We need the cover for the palm side of a powered prosthetic hand. Datum: the palm shell's rear edge, on the middle line of its 90 mm wide front; x runs toward the little finger, y toward the fingers.

The shell's flat rim is 90 mm wide from y 52.5 forward. The little finger's side narrows by 9° toward the rear, to a corner of 14 mm radius. M3 inserts lie at (−39, 56.8), (39, 56.8), (−39, 28.5) and (31, 12.5). Bent fingers sweep down to y 65.5.

Rotating screw heads lie 0.4 mm below the rim's plane at x ±9.5 and ±28.5, y 37.7. A 4 × 8 mm post reaches the rim's plane at (0, 37.7). The rim ends at y 60.4, where the shell is open; from y 60.5 forward the flat tops of the finger knuckles lie 0.1 mm below the rim's plane. A rubber pad, 70 mm wide and 1.5 mm thick, lies on top from y 17 to 61.5.

The wearer may lean on the pad with 200 N. Quantity: 30 a year.

Leaning is the hard case: 200 N must not press the cover onto screw heads 0.4 mm below it. The cover is therefore a solid PETG plate, 2.5 mm thick, with a flat underside that rests on the rim and on the middle post. Its front edge, past the rim's end, can sink 0.1 mm before the knuckles carry it. It is printed on that underside, in 0.1 mm layers.

Its outline follows the rim and ends at y 64, which leaves 1.5 mm to the bent fingers. The upper edge has a 0.8 mm chamfer.

The rubber pad sits in a recess 0.5 mm deep, with 0.2 mm of play all round. That keeps its edge from being peeled, lets it stand 1 mm proud, and leaves 2 mm of plate beneath. Four M3 screws are countersunk flush beside the pad. How far the plate bends under the full lean is still to be tested.

The part in CadQuery (millimetres):

```python
"""Face plate.

The origin lies 23.5 mm behind the brief's datum and 15.5 mm below the rim's plane.
Here y runs toward the wrist: the brief's y is -23.5 minus this one.
"""

import math
import cadquery as cq

CLEAR_M3 = 3.4
SUNK_D = 6.9
PALM_HALF, PALM_REAR = 45, -23.5
PALM_TOP = 15.5
TAPER_Y, TAPER = -76, 9  # the little finger's side narrows toward the wrist
HEEL_R, CORNER_R = 14, 4  # the heel rounds off toward the back of the hand
PLATE_T, PLATE_FRONT = 2.5, -87.5
PAD_SINK = 0.5
PAD_HALF = 35
PAD_FRONT = -85
PAD_REAR = -40.5
PAD_FRONT_R, PAD_REAR_R = 7, 10
FRONT_BOSSES = [(-39, -80.3), (39, -80.3)]
THUMB_BOSS = (-39, -52)
HEEL_BOSS = (31, -36)

PLATE_SEATS = [*FRONT_BOSSES, THUMB_BOSS, HEEL_BOSS]


def palm_plate():
    """The palm's outline, as thick as the plate."""
    slope = math.tan(math.radians(TAPER))
    return (
        cq.Workplane("XY", origin=(0, 0, PALM_TOP))
        .polyline([
            (-PALM_HALF, PLATE_FRONT),
            (PALM_HALF, PLATE_FRONT),
            (PALM_HALF, TAPER_Y),
            (PALM_HALF - (PALM_REAR - TAPER_Y) * slope, PALM_REAR),
            (-PALM_HALF, PALM_REAR),
        ])
        .close()
        .extrude(PLATE_T)
        .edges("|Z").edges(">Y").edges(">X").fillet(HEEL_R)
        .edges("|Z").edges("<X").edges(">Y").fillet(CORNER_R)
        .edges("|Z").edges("<Y").fillet(2)
    )


def pad(grow):
    return (
        cq.Workplane("XY", origin=(0, (PAD_FRONT + PAD_REAR) / 2, PALM_TOP + PLATE_T - PAD_SINK))
        .rect(2 * (PAD_HALF + grow), PAD_REAR - PAD_FRONT + 2 * grow)
        .extrude(PAD_SINK)
        .edges("|Z").edges(">Y").fillet(PAD_REAR_R + grow)
        .edges("|Z").edges("<Y").fillet(PAD_FRONT_R + grow)
    )


plate = palm_plate().faces(">Z").edges().chamfer(0.8)
plate = plate.cut(pad(0.2))
plate = (
    plate.faces(">Z").workplane(origin=(0, 0, 0))
    .pushPoints(PLATE_SEATS)
    .cskHole(CLEAR_M3, SUNK_D, 90)
)

result = plate
```
